- The piece of a robot finger between knuckle and middle joint; two per hand, 200 a year.
- Datum: middle of the knuckle axis, which is x; z runs to the tip, the palm side is -y; mm.
- Knuckle fork: gap 8.2, cheek radius 9.5, two 4x8x3 bearings with inner faces at x ±4.1; turns -25 to 100 degrees.
- Tip link: axis along x at z 38, turns -15 to 107 degrees. Tongue 7.6 thick with an 8.5 radius spur; two 4x8x3 bearings, inner faces at x ±4.1. Its cords wrap it at x 0, radius 6.3.
- Cords, 0.4 mm: two arrive at x 2.3 and end here. Two more go on to the tip link, and the knuckle must not move them. Pull 44 N, at most 192 N.
- Supplied steel pins: two 2x4, two 2x12.
- A stretched silicone sleeve covers it. Finger width about 18.
- It gets knocked; joints should part before they break.

Both ends are set by bearings: a tongue with 4 mm stubs at the knuckle, and a fork with open seats at the middle joint. The seats' 7.7 mm mouths hold an 8 mm bearing against handling and let it go in a knock. The fork is 18.2 mm wide, which leaves 1.6 mm of wall behind each bearing's clearance.

The tip's cords cross the knuckle axis between the two short pins, 1 mm apart, so the knuckle doesn't drag the tip along. The long pins stand outside them and hold them in until just short of the tip link's groove, so they keep their lever when the tip is fully bent. The sleeve closes those pins' holes, so nothing else has to hold them.

The knuckle's own cords pull at a radius of 7.3 mm, giving 192 N x 7.3 mm = 1.4 N m at most, before friction. They end in knots in a pocket with a flat seat.

I print it in PLA, solid, on its back. The layers then follow the fork and the stubs. Between the joints a 13 x 14 mm core carries the sleeve.

The part in CadQuery (millimetres):

```python
"""Middle proximal link."""

import math
import cadquery as cq

PLAY = 0.3  # between printed faces that pass each other
SEAT = 0.04  # a printed snap seat over the steel part that it holds
SLIP = 0.1  # a printed hole or key that a part slides into by hand
PRESS = 0.04  # interference in printed plastic: 1% strain on 4 mm. It takes up play; a shoulder or floor each way holds the part
BARB = 0.15  # each of the two lips of a snap seat; the cords' pull keeps a joint home
ANCHOR_HOLE, KNOT_HOLE = 1, 2.8  # in the links each cord ends in a stopper knot with a second tied round it, 2.2 across; it bears on 3 mm2, with 11 MPa at a pull of 44 N, of which friction leaves 33 N here
CORD_SLOT = 1.8  # where the outer joints' cords pass through a link
SMALL_BEARING = (4, 8, 3)  # MR84ZZ: bore, outside, width
DIGIT_W = 18.2
TONGUE = 7.6
STUB_ROOT = 0.15  # a stub's root fills the chamfer of its bearing's bore
KNUCKLE_R = 9.5
SPUR, GROOVE = 1.6, 0.8  # a tongue's disc is this much under its fork's radius, and its cord this much deeper
KNUCKLE_RANGE, MIDDLE_RANGE = (-25, 100), (-15, 107)
BACK_FACE = 60  # a link's back ends on a plane at this angle to its length
PIN_D, PIN_GAP, PIN_BACKING = 2, 1, 0.5  # a wall backs each pin from end to end, to so far past its middle
KNUCKLE_PIN = 4
BLEND = 1
CORE_W = 13
CORE_T = 14
CORE_CORNER = 2
KNUCKLE_CORD_X, KNUCKLE_KNOT_X, KNOT_U = 2.3, 3.2, 13.5
ANCHOR_ANGLE, GUIDE_ANGLE = 30, 164  # a cord leaves its tongue, and a tip's cord meets its guide pin, at these angles; it keeps its lever through the whole range


def polar(r, degrees):
    return r * math.cos(math.radians(degrees)), r * math.sin(math.radians(degrees))


def flex(u=0.0, w=0.0):
    """A bending joint's workplane: x along the link, y to the palm side, z the axis. It lies at u along the link and w along the axis."""
    return cq.Workplane(cq.Plane((w, 0, u), (0, 0, 1), (1, 0, 0)))


def sector(plane, r, a, b):
    return plane.lineTo(*polar(r, a)).threePointArc(polar(r, (a + b) / 2), polar(r, b)).close()


def blended(profile, half):
    """A profile extruded across the link, with its two rims rounded."""
    return profile.extrude(2 * half).faces("|X").edges().fillet(BLEND)


def snap_seat(plane, d, reach):
    """A round seat that opens along x between two lips, with a lead-in."""
    r, lip = (d + SEAT) / 2, d / 2 - BARB
    x = math.sqrt(r * r - lip * lip)
    mouth = [(x + 0.3, lip), (x + 2, r + 0.1), (reach, r + 0.1)]
    mouth += [(u, -v) for u, v in mouth[::-1]]
    seat = plane.moveTo(x, -lip).threePointArc((-r, 0), (x, lip))
    for point in mouth:
        seat = seat.lineTo(*point)
    return seat.close()


def stop_face(limits):
    """Both links' palm sides end on planes at this angle, and meet at full flexion."""
    return (179 - limits[1]) / 2


length, fork_r = 38, 8.5
bore, outside, width = SMALL_BEARING

# the bone, between the planes that stop its joints
link = cq.Workplane("XY").rect(CORE_W, CORE_T).extrude(length).edges("|Z").fillet(CORE_CORNER)
link = link.intersect(sector(flex(0, -DIGIT_W), 80, -BACK_FACE, stop_face(KNUCKLE_RANGE)).extrude(2 * DIGIT_W))
link = link.intersect(sector(flex(length, -DIGIT_W), 80, 180 - stop_face(MIDDLE_RANGE), 180 + BACK_FACE).extrude(2 * DIGIT_W))

# the fork
link = link.union(flex(length, -DIGIT_W / 2).circle(fork_r).extrude(DIGIT_W).faces("|X").edges().chamfer(1))
half = TONGUE / 2 + PLAY
gap_r, room_r = fork_r - SPUR + PLAY, fork_r + 4
a, b = BACK_FACE - 180, 180 - stop_face(MIDDLE_RANGE)
gap = (
    flex(length, -half)
    .moveTo(*polar(room_r, a))
    .threePointArc(polar(room_r, (a + b) / 2), polar(room_r, b))
    .lineTo(*polar(gap_r, b))
    .threePointArc(polar(gap_r, (a + b) / 2 + 180), polar(gap_r, a))
    .close()
)
link = link.cut(blended(gap, half))

# the two bearing seats in the fork
inner, floor = half - 0.1, half + width + 0.1
seat = snap_seat(flex(length, inner), outside, 14).extrude(floor - inner)
relief = flex(length, floor).circle(bore / 2 + 1).extrude(PLAY)  # clears the inner ring
for tool in (seat, relief):
    link = link.cut(tool).cut(tool.mirror("YZ"))

# The disc that runs in a fork. Its spur meets the fork's bridge at full extension.
spur, half = BACK_FACE - 179 - KNUCKLE_RANGE[0], TONGUE / 2 + 0.1
link = link.union(blended(flex(0, -half).circle(KNUCKLE_R - SPUR), half))
wedge = flex(0, -half - 0.1).polyline([(0, 0), polar(30, spur), (30, 0)]).close()
link = link.union(blended(flex(0, -half - 0.05).circle(KNUCKLE_R), half + 0.05).intersect(blended(wedge, half + 0.1)))
cheek = flex(0, TONGUE / 2).circle(KNUCKLE_R + PLAY).extrude(DIGIT_W - TONGUE / 2)
link = link.cut(cheek).cut(cheek.mirror("YZ"))

# a shoulder and a chamfered journal on each face of the tongue
r, face = (bore + PRESS) / 2, TONGUE / 2 + PLAY
end = face + width
stub = (
    cq.Workplane("XY")
    .polyline([
        (TONGUE / 2 - 0.4, 0), (TONGUE / 2 - 0.4, r + 0.6), (face, r + 0.6), (face, r + STUB_ROOT),
        (face + STUB_ROOT, r), (end - 0.4, r), (end - 0.1, r - 0.3), (end - 0.1, 0),
    ])
    .close()
    .revolve(360, (0, 0, 0), (1, 0, 0))
)
link = link.union(stub).union(stub.mirror("YZ"))

# a cord's way round the tongue, open as far as the mouth of the holes that lead to the knots
u, v = polar(KNUCKLE_R - SPUR, ANCHOR_ANGLE)
v -= ANCHOR_HOLE / 2
groove_w = ANCHOR_HOLE + 0.2
groove_x = KNUCKLE_CORD_X - groove_w / 2
groove = flex(0, groove_x).polyline([(-14, -14), (u, -14), (u, 14), (-14, 14)]).close().extrude(groove_w)
link = link.cut(groove.cut(flex(0, groove_x).circle(KNUCKLE_R - SPUR - GROOVE).extrude(groove_w)))

# The pocket for the two knots of the cord. Their seat is flat, and square to the holes in its middle.
mouth, knot = cq.Vector(KNUCKLE_CORD_X, 0, u), cq.Vector(KNUCKLE_KNOT_X, 0, KNOT_U)
along = (knot - mouth).normalized()
link = link.cut(
    cq.Workplane(cq.Plane(mouth - along * 0.2, (0, 1, 0), along))
    .pushPoints([(-v, 0), (v, 0)])
    .circle(ANCHOR_HOLE / 2)
    .extrude((knot - mouth).Length + 0.2)
)
r = KNOT_HOLE / 2
link = link.cut(
    cq.Workplane(cq.Plane(knot, along, (0, 1, 0)))
    .workplane(offset=-12)
    .moveTo(0, -r)
    .threePointArc((r, 0), (0, r))
    .lineTo(-r, r)
    .lineTo(-r, -r)
    .close()
    .extrude(24)
)

# Two pins astride the joint's axis; they snap in from behind, and the cords between them press them home.
for side in (-1, 1):
    plane = cq.Plane((-KNUCKLE_PIN / 2 - 0.1, side * (PIN_D + PIN_GAP) / 2, 0), (0, 0, -1), (1, 0, 0))
    link = link.cut(snap_seat(cq.Workplane(plane), PIN_D, 12).extrude(KNUCKLE_PIN + 0.2))

# the two steel pins between which a tip's cords enter the link
u, v = polar(fork_r + PIN_D / 2 + 0.1, GUIDE_ANGLE)
u += length
link = link.cut(flex(u, -CORE_W).pushPoints([(0, -v), (0, v)]).circle((PIN_D + SLIP) / 2).extrude(2 * CORE_W))  # the skin closes both ends

# for the tip's cords
passage = flex(0, -CORD_SLOT / 2).polyline([
    (0, -1), (u, -v), (u + 2, -v - 2), (length, -v - 2), (length, v + 2), (u + 2, v + 2), (u, v), (0, 1),
]).close()
fan = sector(flex(-2 * PIN_BACKING, -CORD_SLOT / 2), 12, 172 - KNUCKLE_RANGE[1], 188 - KNUCKLE_RANGE[0])
patch = flex(-1, -CORD_SLOT / 2).rect(2, 2)
for profile in (fan, patch, passage):
    link = link.cut(profile.extrude(CORD_SLOT))

result = link
```
